Four of these hold apart the two decks of a palm-sized quadcopter's electronics cage. The upper deck comes off for repairs, so the joint there must stand repeated use.

Requirements, measured from the post's axis and its lower end:
- The facing surfaces of the decks are 19.5 mm apart.
- An M2 x 5 screw enters on the axis at each end, through 1 mm of deck below and 1.5 mm above.
- The decks have round ears of 2.1 mm radius about the axis.
- Beside the front pair, the edge of a circuit board passes 2 mm from the axis.
- A thumb on the upper deck may put 25 N on one post.
- Every gram counts; the whole craft weighs 55 g.
- Quantity: 40,000 a year.

The circuit board limits the radius to less than 2 mm, and an M2 thread has to fit inside. A diameter of 3.3 mm leaves 0.35 mm to the board and a 0.65 mm wall round the thread. Over that threaded section, 25 N is 25/5.4 = 4.6 MPa, so strength is no concern.

Aluminium 6061-T6 is light and holds a thread through repeated opening better than a plastic post would. The post is a length of drawn bar, faced, drilled and tapped at each end in a collet, then anodised black.

The screws reach 4 mm into the lower end and 3.5 mm into the upper. The thread is 5 mm deep, and the 1.6 mm drill goes to 6.5 mm, which leaves room for the tap's lead. The middle 5.5 mm stays solid. Both ends are the same, so the post cannot be fitted upside down. A 0.15 mm chamfer takes the sharp edge off each end.

CAD program (CadQuery, mm):

```python
"""Post."""

import math
import cadquery as cq

POST_D, POST_L = 3.3, 19.5
POST_THREAD_L = 5
POST_DRILL_D, POST_DRILL_L = 1.6, 6.5
POST_CHAMFER = 0.15
SCREW_D = 2

point = POST_DRILL_D / 2 / math.tan(math.radians(59))
end = [(0, POST_DRILL_L + point), (POST_DRILL_D / 2, POST_DRILL_L), (POST_DRILL_D / 2, POST_THREAD_L), (SCREW_D / 2, POST_THREAD_L), (SCREW_D / 2, 0),
       (POST_D / 2 - POST_CHAMFER, 0), (POST_D / 2, POST_CHAMFER)]
post = (
    cq.Workplane("XZ")
    .polyline(end + [(r, POST_L - z) for r, z in reversed(end)])
    .close()
    .revolve(360, (0, 0, 0), (0, 1, 0))
)

result = post
```
